Staff drop spoilt milk samples into a round waste drum on the sorting table. It needs a loose lid that one person lifts off, and that finds its own place when put back.

Datum is the drum's rim and axis. The drum is stainless, 520 mm outside with a 1.5 mm wall. The bin inside it ends 18.5 mm below the rim. Two small plates for a safety switch will be welded to the lid's upper face near the edge; they sit either side of a bracket on the drum and set the lid's angle, but they don't centre it. Where the lid's edge passes, the bracket stands 14 mm out from the drum. Higher up it carries the switch, which hangs over the lid's edge, 8 mm above the plates; the plates end 30 mm outside the drum. Spilled milk must run off to the outside, and the lid is wiped every day. Keep it within 150 mm above the rim and under 4 kg. Six a year.

A cone answers much of this at once: it sheds milk, and it is stiff in thin sheet. I spin it from 1.5 mm 304 stainless over a conical mandrel, which is cheap enough for six a year and leaves no seam to clean.

The slope is 24°, from a flat top about 40 mm across down to an edge of 537 mm. The inside of the cone rests on the rim at 520 mm. The lid doesn't slide to the middle by its own weight: the slope is 110 / 248 = 0.44, and dry stainless on stainless has a friction of 0.5 or more. The edge stands 8 mm further out and about 3.4 mm below the rim: milk drips outside the drum, and fingers can get under it to lift. Both corners of the edge are rounded to 0.5 mm, because hands lift and wipe there and a trimmed sheet edge can cut them.

So a bare cone doesn't find its own place, and about 8 mm off centre its edge drops into the drum. Three lugs of 3 mm stainless, 20 mm long, prevent that. They are welded under the cone 120° apart and on edge along the radius. Their outer edges lie on a 513 mm circle, inside the drum's 517 mm, and they end 12 mm below the rim, 6.5 mm above the bin. Over the last 8 mm their outer corners are cut back by 5 mm, steep enough to slide in. The lid can then shift 4 mm at most, and its edge has 5.5 mm to the bracket. The lugs' lower corners are rounded to 2 mm and their edges deburred, because the underside is wiped too.

With the switch where it hangs now, the lid doesn't lift straight off: after 8 mm a plate strikes the switch, and the lugs are still in the drum. So I ask the bracket's designer for a wider one, which holds the switch 5 mm beyond the plates' ends, 35 mm outside the drum, and level with its actuator. I ask the plates' designer to set the actuator flush with the end of its plate. Then nothing hangs over the lid, and its 4 mm of play leaves 1 to 9 mm between switch and actuator, within their range of 10 mm.

The top lies about 108 mm above the rim. The sheet's area of 0.247 m² gives 2.9 kg and the lugs add 0.02 kg, light enough for one person. The top is closed: through a 10 mm hole in its middle, which would centre the blank on the lathe, a little milk would drip into the bin, and the brief wants it outside. The lathe's tailstock can press the blank against the mandrel without a hole. The few drops that stay on the flat go with the daily wipe.

The part in build123d (millimetres):

```python
"""Drum lid, drawn upside down: the origin is on the axis at the inside of the flat top, z points down into the drum, and the drum's rim is at z = 106.5."""

import math
from build123d import *

DRUM_D = 520
DRUM_T = 1.5
LID_RISE = 110
EDGE_R = 0.5  # hands lift and wipe there
LUG_R, LUG_T, LUG_LENGTH = 513 / 2, 3, 20  # the lugs centre the lid in the drum, 517 inside
LUG_DEPTH, LUG_LEAD = 12, (5, 8)  # below the rim; how far the outer corner is cut back, and over what height


def sin(a):
    return math.sin(math.radians(a))


def cos(a):
    return math.cos(math.radians(a))


def tan(a):
    return math.tan(math.radians(a))


def spun(profile, at=Plane.XY, mode=Mode.ADD):
    """Revolves (radius, height) points about the plane's normal."""
    with BuildSketch(Plane(at.origin, at.x_dir, -at.y_dir), mode=Mode.PRIVATE) as half:
        Polygon(*profile, align=None)
    revolve(half.sketch, Axis(at.origin, at.z_dir), mode=mode)


def turned(profile):
    with BuildPart() as piece:
        spun(profile)
    return piece.part


LID_INSIDE = [(0, 0), (20, 0), (DRUM_D / 2 + 8, LID_RISE)]
LID_SLOPE = math.degrees(math.atan2(LID_RISE, LID_INSIDE[2][0] - LID_INSIDE[1][0]))

(r0, _), (r1, z1) = LID_INSIDE[1:]

inside = lambda r: (r - r0) * tan(LID_SLOPE)  # height of the cone's inside at that radius
heel, tip = LUG_R - LUG_LENGTH, inside(DRUM_D / 2) + LUG_DEPTH

with BuildSketch(Plane.XZ) as lug:  # drawn half a sheet into the cone, so that the two join
    Polygon((heel, inside(heel) - DRUM_T / 2), (LUG_R, inside(LUG_R) - DRUM_T / 2), (LUG_R, tip - LUG_LEAD[1]),
            (LUG_R - LUG_LEAD[0], tip), (heel, tip), align=None)
    fillet(lug.vertices().group_by(Axis.Y)[-1], 2)

with BuildPart() as lid:
    add(turned([(0, 0), (0, -DRUM_T), (r0 + DRUM_T * tan(LID_SLOPE / 2), -DRUM_T),
                (r1 + DRUM_T * sin(LID_SLOPE), z1 - DRUM_T * cos(LID_SLOPE)), (r1, z1), (r0, 0)]))
    fillet(lid.edges().filter_by(GeomType.CIRCLE).sort_by(SortBy.RADIUS)[-2:], EDGE_R)
    for a in (60, 180, 300):
        extrude(Rot(0, 0, a) * lug.sketch, LUG_T / 2, both=True)

result = lid.part
```
